- Carries the rubber tyre of a pipe crawler and bolts to a driven hub. Datum: the hub's outer face, outward positive.
- Hub: 47.96 mm across, reaching from 0 back to -6.5, with eight M5 threads on a 38 mm circle.
- A washer of 23.6 mm and a screw head stand in the middle of the hub and must stay reachable.
- Tyre: 100 mm across, 14 mm wide, bonded on, from -6.5 to 7.5.
- The wheel well's floor lies at -7.5 and the body's flank at 8; nothing may pass either.
- About 650 N vertical load, 490 N inward from the round pipe's wall, up to 17 N m of drive torque.
- Sewage and grit; changed on site with an ordinary hexagon key.
- 40 a year.

The wheel lives in sewage and must come off easily, so it is stainless 316, turned and then drilled.

A 48 mm recess, 6.5 mm deep, fits over the hub and centres the wheel, which leaves the screws only to clamp. The web outside it is 7.5 mm thick. The eight M5 heads sit in it in counterbores 5.2 mm deep, so they stay below the outer face, with 2.3 mm of steel under each.

A 24 mm centre hole clears the hub's washer and screw. The wheel therefore comes off while the hub stays on the axle.

The rim is 78 mm across, which leaves 11 mm of rubber. A rib of 82 mm, 5 mm wide, keys the tyre against sideways pull, so the bond doesn't carry that load alone.

CAD program (OpenSCAD, mm):

```openscad
// Wheel disc. z runs outward along the axle; the hub's outer face, the brief's datum, lies at z = 40.

$fn = 192;

eps = 0.01;
CLEARANCE = 5.5;    // M5
COUNTERBORE = 9.5;  // M5
LEAD_IN = 0.4;
DISC_D = 78;
WHEEL_IN = 33.5;
WHEEL_OUT = 47.5;
WHEEL_PCD = 38;
WHEEL_HOLE = 24;
WHEEL_SEAT = 42.3;
HUB_D = 48;
HUB_OUT = 40;
RIB_D = 82;
RIB = [38, 43];  // keys the tyre

hole = WHEEL_HOLE / 2;
hub = HUB_D / 2;

// Places the children evenly on a pitch circle.
module on_circle(pcd, count) {
    for (k = [0 : count - 1])
        rotate([0, 0, 360 * k / count])
            translate([pcd / 2, 0, 0])
                children();
}

// z = 0 is the face that the head bears on.
module counterbored(above, depth) {
    cylinder(d = COUNTERBORE, h = above + eps);
    translate([0, 0, -depth - eps])
        cylinder(d = CLEARANCE, h = depth + 2 * eps);
}

// A profile of (radius, z), revolved about Z.
module disc() {
    rotate_extrude()
        polygon([
            // rim
            [DISC_D / 2, WHEEL_IN],
            [DISC_D / 2, RIB[0]],
            [RIB_D / 2, RIB[0]],
            [RIB_D / 2, RIB[1]],
            [DISC_D / 2, RIB[1]],
            [DISC_D / 2, WHEEL_OUT],
            // bore
            [hole + 0.6, WHEEL_OUT],
            [hole, WHEEL_OUT - 0.6],
            [hole, HUB_OUT],
            // hub recess
            [hub, HUB_OUT],
            [hub, WHEEL_IN + LEAD_IN],
            [hub + LEAD_IN, WHEEL_IN]
        ]);
}

module wheel() {
    difference() {
        disc();
        translate([0, 0, WHEEL_SEAT])
            on_circle(WHEEL_PCD, 8)
                counterbored(WHEEL_OUT - WHEEL_SEAT, WHEEL_SEAT - HUB_OUT);
    }
}

wheel();
```
